- One of three shoes that fly out against a scooter's clutch bell. Seen from above, the clutch turns anticlockwise.
- Positions: radius from the clutch axis, angle anticlockwise from the shoe's pivot, height from its underside, which slides on a flat plate.
- Pivot: 7.92 mm pin at radius 39; a 13 mm collar above it starts at height 13. Drive plate at 17.
- Bell: 107 mm bore. A 3 mm lining on the shoe meets it after 2.5 degrees of swing.
- Rest stop: 9 mm rubber ring at radius 40.5, 96 degrees, height 12 to 17.
- Springs at height 5: 9 mm coils, 1.5 mm wire, 56 N. One runs from radius 42, 43 degrees, to the next shoe at 38, 104.5 degrees. The previous shoe's hooks on at 38, −15.5 degrees.
- Keep outside radius 30.
- Mass 80 to 110 g; up to 1,450 N on the pivot.
- 300,000 a year.

The shoe needs mass in little room and many pockets, so it is die-cast zinc. The parting lies at the underside, with 1 degree of draft on the body and 2.5 degrees on the heel and in the cores. Only the pivot hole is drilled and reamed, to 8 mm. Over its 12.5 mm length, 1,450 N presses with 14.5 MPa.

The rim has a 50.5 mm radius, centred so that it is concentric with the bell after 2.5 degrees. The body is 16 mm high, 1 mm under the drive plate, and steps down to 12.5 mm beneath the pin's collar.

A bay 10 mm deep from below takes the 9 mm spring and the next shoe's heel. Both hooks hang in 3 mm thick bars at height 5, with saddle-shaped edges of the hooks' own radius.

The stop's slot is 9 mm wide at its mouth, and its draft squeezes the rubber. It is open inward, so the bell ends the swing. A 1.5 mm web parts it from the bay.

CAD program (build123d, mm):

```python
"""Shoe."""

from math import sqrt
from build123d import *

EDGE = 0.5
PIVOT_R = 39
STOP_R = 40.5
STOP_ANGLE = 96
PIVOT_D = 8
DAMPER_D = 9
SHOES = 3
SHOE_H = 16
TOE_ANGLE, TOE_CORNER, KNEE_RADIUS, DRAFT = 114.5, 1, 15, 1
BOSS_R, BOSS_H, BOSS_GAP, STEP_Y = 7, 12.5, 0.6, 12
LINING_T = 3
BELL_BORE, SHOE_INNER_R = 107, 32
BITE = 2.5
SWING = 7
LUG_Z, LUG_T, LUG_R, WEB_T = 3.5, 3, 4.5, 1.5
BAY_INNER_R, BAY_R, BAY_H, BAY_SIDE = 26, 45, 10, 6.5
CORE_DRAFT, CORE_CORNER = 2.5, 2
BOSS_POCKET, TOE_POCKET, HEEL_ROOM = (37.5, 43, 10, 34), (39, 44, 66, 86), (BAY_INNER_R, BAY_R, -30, -11)  # radii and angles
PULL_D = 9
PULL_WIRE = 1.5
HOOK_HOLE, HOOK_EDGE, HOOK_ROOM = 3.5, 5.5, 7
ARM_HOOK_R, ARM_HOOK_ANGLE = 42, 43
HEEL_HOOK_R, HEEL_HOOK_ANGLE = 38, -15.5


def polar(radius, angle):
    return Vector(radius, 0).rotate(Axis.Z, angle)


SHOE_PITCH = 360 / SHOES
PIVOT, STOP = polar(PIVOT_R, 0), polar(STOP_R, STOP_ANGLE)
LINING_R, SHOE_R = BELL_BORE / 2, BELL_BORE / 2 - LINING_T
ARC_CENTRE = PIVOT - PIVOT.rotate(Axis.Z, BITE)
ARM_HOOK, HEEL_HOOK = polar(ARM_HOOK_R, ARM_HOOK_ANGLE), polar(HEEL_HOOK_R, HEEL_HOOK_ANGLE)
PULL = HEEL_HOOK.rotate(Axis.Z, SHOE_PITCH) - ARM_HOOK
ALONG_PULL = Plane(ARM_HOOK, x_dir=PULL).location
EYE_D = PULL_D - 2 * PULL_WIRE


def corners(sketch, *points):
    """The corners of a sketch that lie nearest to the points."""
    return [sketch.vertices().sort_by_distance(Vector(point))[0] for point in points]


def sector(inner, outer, start, end, corner=0):
    """A part of a ring between two angles."""
    with BuildSketch() as ring:
        Circle(outer)
        Circle(inner, mode=Mode.SUBTRACT)
        Polygon((0, 0), *[polar(2 * outer, a) for a in (start, (start + end) / 2, end)], align=None, mode=Mode.INTERSECT)
        if corner:
            fillet(ring.vertices(), corner)
    return ring.sketch


def shoe_body():
    side, next_boss = PIVOT_R + BOSS_R, polar(PIVOT_R, SHOE_PITCH)
    with BuildPart() as body:
        with BuildSketch() as outline:
            add(sector(SHOE_INNER_R, LINING_R, 0, TOE_ANGLE))
            with Locations(ARC_CENTRE):
                Circle(SHOE_R, mode=Mode.INTERSECT)
            Rectangle(2 * side, 4 * SHOE_R, mode=Mode.INTERSECT)
            with Locations(PIVOT):
                Circle(BOSS_R)
            SlotCenterPoint((next_boss.X, 0), next_boss, 2 * (BOSS_R + BOSS_GAP), mode=Mode.SUBTRACT)  # the toe laps over the next boss
            fillet(outline.vertices().sort_by(Axis.X)[:3], TOE_CORNER)
            fillet(corners(outline, (side, sqrt(SHOE_R**2 - side**2))), KNEE_RADIUS)
        extrude(amount=SHOE_H, taper=DRAFT)
        fillet(body.edges().group_by(Axis.Z)[-1], EDGE)
        with BuildSketch():  # heel, for the spring of the shoe behind
            SlotCenterPoint((PIVOT + HEEL_HOOK) / 2, HEEL_HOOK, 2 * LUG_R)
        extrude(amount=LUG_Z + LUG_T, taper=CORE_DRAFT)
    return body.part


def cored(outline, face, floor):
    """The room that a tapered core takes, from a face of the casting to a rounded floor."""
    with BuildPart() as core:
        extrude(outline.moved(Pos(0, 0, face)), amount=floor - face)
        draft(core.faces().sort_by(Axis.Z)[1:-1], Plane((0, 0, face), z_dir=(0, 0, floor - face)), CORE_DRAFT)
        fillet(core.edges().filter_by_position(Axis.Z, floor - EDGE, floor + EDGE), EDGE)
    return core.part


def hook_room(face, floor):
    """Room for a spring's hook on one side of the bar that it hangs on."""
    with BuildSketch() as room, Locations(ALONG_PULL):
        SlotCenterPoint((HOOK_ROOM / 2, 0), (0, 0), HOOK_ROOM)
    return cored(room.sketch, face, floor)


def under_pockets():
    """A bay for the spring and the next shoe's heel, room under both hooks, and a pocket that thins the boss."""
    with BuildSketch() as bay:  # at speed the spring lies against its straight wall
        add(sector(BAY_INNER_R, BAY_R, 0, SHOE_PITCH))
        with Locations(ALONG_PULL * Pos(HOOK_EDGE, -BAY_SIDE)):
            Rectangle(BELL_BORE, BELL_BORE, align=Align.MIN, mode=Mode.INTERSECT)
        fillet(bay.vertices(), CORE_CORNER)
    return [cored(bay.sketch, 0, BAY_H), hook_room(0, LUG_Z), cored(sector(*HEEL_ROOM, CORE_CORNER), 0, LUG_Z),
            cored(sector(*BOSS_POCKET, CORE_CORNER), 0, BOSS_H - WEB_T)]


def hook_holes():
    """Their walls are saddles of the hooks' own radius."""
    with BuildPart() as holes, Locations((0, 0, LUG_Z + LUG_T / 2)), Locations(ARM_HOOK, HEEL_HOOK):
        Cylinder(HOOK_HOLE, LUG_T)
        Torus((HOOK_HOLE + EYE_D) / 2, EYE_D / 2, mode=Mode.SUBTRACT)
    return holes.part


arm = STOP - PIVOT
with BuildSketch() as damper_slot:  # its drafted walls squeeze the rubber all the way; it is open inward, so only the bell ends the swing
    SlotArc(Edge.make_circle(arm.length, Plane(PIVOT, x_dir=arm), 0, 2 * SWING), DAMPER_D)
with BuildSketch() as collar_step, Locations(PIVOT):
    Rectangle(4 * BOSS_R, 2 * STEP_Y)
with BuildPart() as shoe:
    add(shoe_body())
    add(cored(collar_step.sketch, SHOE_H, BOSS_H), mode=Mode.SUBTRACT)
    for outline in (damper_slot.sketch, sector(*TOE_POCKET, CORE_CORNER)):
        add(cored(outline, SHOE_H, BAY_H + WEB_T), mode=Mode.SUBTRACT)
    add([*under_pockets(), hook_room(SHOE_H, LUG_Z + LUG_T), hook_holes()], mode=Mode.SUBTRACT)
    with Locations(PIVOT):
        Hole(PIVOT_D / 2)

result = shoe.part
```
